The rear cover of a crop sprayer drone must keep rain and wash water off the deck beneath it. Something has to seal its rim.

Datum: the rim's edge nearest the tank, on the centreline. The rim's outer line is a rectangle 158 mm long and 347 mm wide, with 12 mm corner radii. A notch 106 mm wide and 51 mm deep is cut into the datum edge, where the battery's plug stands; its two inner corners are rounded by 8 mm. The rim is 2.2 mm thick and follows this line all the way round, notch included.

The cover's screws pull it onto solid stops, which leave 2 mm between rim and deck. The deck is flat, anodised aluminium. The cover is moulded and may be a few tenths out of flat. It comes off for service several times a season. 300 are needed yearly.

A moulded rim that may be a few tenths out of flat needs a soft seal, so this is closed-cell EPDM sponge, which also stands up to weather and water.

It is 3 mm thick. In the 2 mm gap it is squeezed by 1 mm, a third of its thickness, which leaves something in hand where the rim stands high. The solid stops keep the screws from crushing it further.

The strip is 5 mm wide under a 2.2 mm rim, and its spare width all lies inside the rim. A cover set down 1 mm off line still has 1.2 mm of rim on the strip along the side that moves outward. Its outer edge follows the rim, in the notch's two inner corners too. If the strip were square there, the rounded rim would pass about 1 mm clear of it, which would leave a hole at each corner. A dab of sealant would have to be renewed every time the cover comes off. So both corners are rounded to follow the rim: by 8 mm on the strip's notch side and 13 mm on its other side.

It is die cut as one closed loop, notch included. Strips would waste less sheet, but every joint in them could leak.

CAD program (CadQuery, mm):

```python
"""Rear gasket, lying on the deck at z = 0. The datum edge is at x = 214, and x runs away from the tank."""

import cadquery as cq

RAIL_OUT = 174
GASKET = 3
RIM_Y = RAIL_OUT - 0.5
REAR_START = 214
REAR_END = 372
REAR_BLEND = 12
NOTCH_X, NOTCH_HALF = 264, 52
NOTCH_BLEND = 8
half = [(REAR_END, RIM_Y), (REAR_START, RIM_Y), (REAR_START, NOTCH_HALF + 1), (NOTCH_X + 1, NOTCH_HALF + 1)]

rim = (
    cq.Workplane("XY")
    .polyline(half + [(x, -y) for x, y in reversed(half)])
    .close()
    .extrude(GASKET)
    .edges("|Z")
    .filter(lambda e: abs(e.Center().y) > 100)
    .fillet(REAR_BLEND)
    .edges("|Z")
    .filter(lambda e: abs(e.Center().y) < 100 and e.Center().x > REAR_START + 1)  # the notch's inner corners
    .fillet(NOTCH_BLEND)
)

result = rim.faces(">Z").wires().toPending().offset2D(-5).cutBlind(-GASKET)
```
